- Switches an overhead starter from the floor. A hooked pole pulls down behind the axis for on, in front for off; 80 degrees of swing, level at mid-swing.
- Datum: handle axis and outer face of the box's end wall.
- Hub: seat 3 mm outside the wall, two 5.1 mm holes 15 mm apart, one above the other at mid-swing.
- With the switch off, its front points 40 degrees down. An interlock bar then pivots 26 mm straight behind the axis, on the 7 mm shoulder of a rivet whose 5 mm tail is set in the handle.
- Also when off, a 7 mm padlock joins its front to a fixed ear: 8 mm hole, 84 mm from the axis, outer face 24 mm outside the wall.
- Room: rail 92 mm behind the axis; 160 mm free in front.
- The switch resists with 2.7 N m. Pull: 150 N at most, which the handle must also stand against a blocked switch.
- Indoors; 1,500 a year.

Pulling down must work both ways, so the handle is a rocker with an arm on each side of its axis. The rail limits the rear arm to 90 mm, with its eye 74 mm out. The pull there starts 40 degrees off square: 2.7 / (0.074 x cos 40) = 48 N before friction. The front arm has more room, and its eye is 106 mm out.

Both arms are cranked outward by 22 mm, and the front one passes the padlock ear with 1 mm to spare. A pressed rib stiffens the front crank.

It is laser-cut from 3 mm DC01, and one form tool makes cranks and rib together. The eyes, 16 mm for the pole and 8 mm for the padlock, are drilled afterwards, so forming cannot shift them. Zinc plating follows.

A blocked 150 N pull presses each hub rivet's hole with 150 x 106 / 15 / (5 x 3) = 71 MPa.

CAD program (FreeCAD, mm):

```python
"""Handle, drawn level: its axis is z, +y is up and the front arm points to -x. +z runs inward; the end wall's outer face lies at z = 6."""

import FreeCAD as App
import Part
from FreeCAD import Vector
from math import cos, radians, sin, tan

PLATE = 3
SWING = 80
CRANK_OUT, FRONT_CRANK, REAR_CRANK = 22, 34, 52  # offsets of the handle's arms
FRONT_ARM, FRONT_W, REAR_ARM, REAR_W, EYE_D = 126, 28, 90, 36, 16
HANDLE_RIB, HANDLE_RIB_H = (22, 4, 1.8), 2
LOCK_R = 84
LOCK_D = 8
HUB_PITCH = 15
TAIL_HOLE = 5.1
LINK_R = 26  # pin of the interlock bar


def polar(r, angle, at=(0, 0)):
    return (at[0] + r * cos(radians(angle)), at[1] + r * sin(radians(angle)))


HANDLE_EYES = [(EYE_D, 20 - FRONT_ARM), (EYE_D, REAR_ARM - 16), (LOCK_D, -LOCK_R)]  # for hook stick and padlock
HANDLE_RIB_PLANE = App.Placement(Vector(-FRONT_CRANK - CRANK_OUT / 2, 0, (PLATE - CRANK_OUT) / 2), App.Rotation(Vector(0, 1, 0), 135)) * App.Placement(Vector(0, 0, PLATE / 2), App.Rotation())


def holes(d, places):
    """Round cutters for holes along z."""
    return [Part.makeCylinder(d / 2, 60, Vector(x, y, -30)) for x, y in places]


def outline(corners):
    """A closed wire through corners, each a point and its radius."""
    path = []
    for i, (p, r) in enumerate(corners):
        if r == 0:
            path.append((p,))
            continue
        u = (corners[i - 1][0] - p).normalize()
        v = (corners[(i + 1) % len(corners)][0] - p).normalize()
        half = u.getAngle(v) / 2
        middle = p + (u + v).normalize() * (r / sin(half) - r)
        path.append((p + u * (r / tan(half)), middle, p + v * (r / tan(half))))
    edges = []
    for last, corner in zip(path[-1:] + path[:-1], path):
        edges.append(Part.makeLine(last[-1], corner[0]))
        if len(corner) == 3:
            edges.append(Part.Arc(*corner).toShape())
    return Part.Wire(edges)


def strip(points, t, radius, width):
    """Bent strip along a middle line in x and z, half its width to each side of y = 0."""
    points = [Vector(x, -width / 2, z) for x, z in points]
    runs = [(b - a).normalize() for a, b in zip(points, points[1:])]
    normals = [Vector(-u.z, 0, u.x) for u in runs]
    left = [(points[0] + normals[0] * (t / 2), 0)]
    right = [(points[0] - normals[0] * (t / 2), 0)]
    for i, p in enumerate(points[1:-1]):
        u, v, m, n = runs[i], runs[i + 1], normals[i], normals[i + 1]
        mitre = (m + n) * (t / 2 / (1 + m.dot(n)))
        bend = t / 2 if u.x * v.z - u.z * v.x > 0 else -t / 2
        left.append((p + mitre, radius - bend))
        right.append((p - mitre, radius + bend))
    left.append((points[-1] + normals[-1] * (t / 2), 0))
    right.append((points[-1] - normals[-1] * (t / 2), 0))
    return Part.Face(outline(left + right[::-1])).extrude(Vector(0, width, 0))


def emboss(sheet, plane, top, h, t):
    """A pressed rib with walls at 45 degrees; plane is the face that it rises from."""
    wires = []
    for grow, z in ((h, 0), (0, h)):
        x, y, r = top[0] / 2 + grow, top[1] / 2 + grow, top[2] + grow
        wires.append(outline([(Vector(-x, -y, z), r), (Vector(x, -y, z), r), (Vector(x, y, z), r), (Vector(-x, y, z), r)]))
    rib = Part.makeLoft(wires, True, True)
    drop = App.Placement(Vector(0, 0, -t), App.Rotation())
    return sheet.fuse(rib.transformed(plane.toMatrix())).cut(rib.transformed((plane * drop).toMatrix()))


def handle_form():
    """The handle's cranks and rib, in a wide sheet."""
    mid, out = PLATE / 2, PLATE / 2 - CRANK_OUT
    form = strip([(-FRONT_ARM, out), (-FRONT_CRANK - CRANK_OUT, out), (-FRONT_CRANK, mid), (REAR_CRANK, mid), (REAR_CRANK, out), (REAR_ARM, out)],
                 PLATE, 1.5 * PLATE, 100)
    return emboss(form, HANDLE_RIB_PLANE, HANDLE_RIB, HANDLE_RIB_H, PLATE)


f, b, link = FRONT_W / 2, REAR_W / 2, polar(LINK_R, -SWING / 2)
points = [(-FRONT_ARM, -6), (12 - FRONT_ARM, -f), (-28, -f), (link[0], -28), (43, -b), (REAR_ARM - 8, -b), (REAR_ARM, -10), (REAR_ARM, 10),
          (REAR_ARM - 8, b), (43, b), (15, 47), (-28, f), (12 - FRONT_ARM, f), (-FRONT_ARM, 6)]
blank = Part.Face(outline([(Vector(x, y, -30), 3) for x, y in points])).extrude(Vector(0, 0, 60))
cutters = holes(TAIL_HOLE, [link, (0, HUB_PITCH / 2), (0, -HUB_PITCH / 2)])
for d, x in HANDLE_EYES:
    cutters += holes(d, [(x, 0)])
handle = handle_form().common(blank).cut(cutters).removeSplitter()

result = handle
Part.show(result)
```
